Each arm of a padded chair is fixed at two points, front and rear, and at each point something has to reach from the steel frame out through the foam and cover. Measure from the chair's middle.

The frame's side rail is 20 mm square steel tube, from 155 to 175 mm out. Your part lies against one face of it, crossing it squarely. The arm's end fitting has a flat face, 20.1 mm across at its narrowest, at 256 mm. An M8 screw comes through it from outside and reaches 18 mm past that face. The arm's tube is centred 265 mm out.

A client getting up may put 750 N on one arm, all of it near one end. Foam is poured round the frame, and the screw must still go in afterwards. Four a chair, 8,000 a year.

The worst load is 750 N at 265 mm, 90 mm beyond the rail's outer face: 67.5 Nm. A solid 20 mm round bar sees 86 MPa there, which mild steel S235 carries easily, and it welds well to the rail.

So the post is a piece of bar, sawn to 101 mm. It runs from the arm's flat to the rail's inner face, which gives the weld the rail's full 20 mm width. At 20 mm it also just fits the fitting's flat, 20.1 mm at its narrowest.

The outer end is drilled 28 mm deep and tapped M8 for 23 mm, so the screw's 18 mm has thread to spare. The hole is blind, so foam can't enter from behind, and it ends over 50 mm from the rail, clear of the weld's heat. Sawing, drilling and tapping are all it needs.

CAD program (CadQuery, mm):

```python
"""Arm insert. z = 0 is its outer end, on the arm's flat 256 mm from the chair's middle; +z points outward."""

import cadquery as cq

RAIL = 20
RAIL_Y = 165
INSERT_D, INSERT_THREAD, INSERT_DRILL = 20, 23, 28
ARM_Y = 265
EYE_FLAT = 9
ARM_INSERT_L = ARM_Y - EYE_FLAT - RAIL_Y + RAIL / 2
length = ARM_INSERT_L
tapped = True

result = cq.Workplane("XY").circle(INSERT_D / 2).extrude(-length)
if tapped:
    result = (
        result.faces(">Z")
        .workplane(origin=(0, 0, 0))
        .cboreHole(2 * 3.4, 2 * 4, INSERT_THREAD, INSERT_DRILL)  # M8
    )
```
